Air has to pass from one rotary valve to the next in a horn, and this short pipe takes it there. The two valve axes are parallel, 43.5 mm apart; use the line between them as datum. Each valve body has a 24 mm bore, a 3.5 mm wall and a 14.5 mm hole for the pipe. The hole's axis leans 32 degrees away from the datum line and passes 2 mm from the valve's axis, on the side to which the pipe bulges. Nothing may stand into the bores, where a rotor turns with 0.03 mm of clearance.

Midway, the pipe's axis must be 12 mm from the datum line, because one pipe in three carries a brazed lug there, loaded with up to 64 N. A lever shaft runs past with its near side 26 mm out. The air is damp; keep the passage at least 13 mm clear. 900 a year.

Two holes that lean 32 degrees call for a pipe with a single 64 degree bend. I bend it from drawn C260 brass tube, 14.3 mm outside, which leaves 0.1 mm a side in the holes for braze where the pipe is straight.

The bend radius follows from the lug. Two straight axes would meet 15.9 mm from the datum line, and a 22 mm radius rounds that corner off to 12.0 mm. The outside of the pipe then reaches 19.2 mm, well short of the lever shaft. The bend begins about 2 mm inside the mouth of each hole, so on its inner side the gap shrinks to some 0.01 mm there; file that edge of the hole back by 0.1 mm before brazing.

At that radius the outer wall stretches by about a third (7.15 / 22), so the tube is annealed before bending; left hard from drawing, it would crack. I start with 0.5 mm, so that some 0.4 mm is left, and the bore is 13.3 mm. The lug's 64 N causes only about 10 MPa.

The pipe goes right through each wall. Its ends are left a little long and cut to the 24 mm bore after brazing, as the valve bodies are finish-bored, so that they finish flush. Cut beforehand, they could shift by the 0.1 mm in the holes and foul the rotor, which has only 0.03 mm. The program shows them finished.

The part in OpenSCAD (millimetres):

```openscad
// Link knuckle.

$fn = 96;

TUBE = 14.3;
BEND = 22;
BEND_WALL = 0.5;
VALVE_PITCH = 43.5;
PORT_ANGLE = 32;
PORT_OFFSET = 2;
PORT_SEAT = 7;
PORT = polar(PORT_SEAT, PORT_ANGLE) + polar(PORT_OFFSET, PORT_ANGLE + 90);
ROTOR_D = 24;
eps = 0.01;

function polar(r, angle) = r * [cos(angle), sin(angle)];

// centre line: two straight legs, joined by a bend midway between the valves
u = polar(1, PORT_ANGLE);
corner = PORT + u * ((VALVE_PITCH / 2 - PORT.x) / u.x);
reach = BEND * tan(PORT_ANGLE);
bend_start = corner - u * reach;
bend_centre = corner - [0, BEND / cos(PORT_ANGLE)];

module tube_section() {
    difference() {
        circle(d = TUBE, $fn = 96);
        circle(d = TUBE - 2 * BEND_WALL, $fn = 96);
    }
}

// straight leg, running slightly into the bend
module leg() {
    translate(PORT)
        rotate([0, 90, PORT_ANGLE])
            linear_extrude(height = norm(bend_start - PORT) + eps)
                tube_section();
}

// bent tube
module bent() {
    leg();
    translate([VALVE_PITCH, 0, 0])
        mirror([1, 0, 0])
            leg();

    translate(bend_centre)
        rotate([0, 0, 90 - PORT_ANGLE])
            rotate_extrude(angle = 2 * PORT_ANGLE, $fn = 192)
                translate([BEND, 0])
                    tube_section();
}

// The bores of the casings that a knuckle enters.
module valve_bores() {
    for (x = [0, VALVE_PITCH])
        translate([x, 0, 0])
            cylinder(d = ROTOR_D, h = 2 * TUBE, center = true);
}

difference() {
    bent();
    valve_bores();
}
```
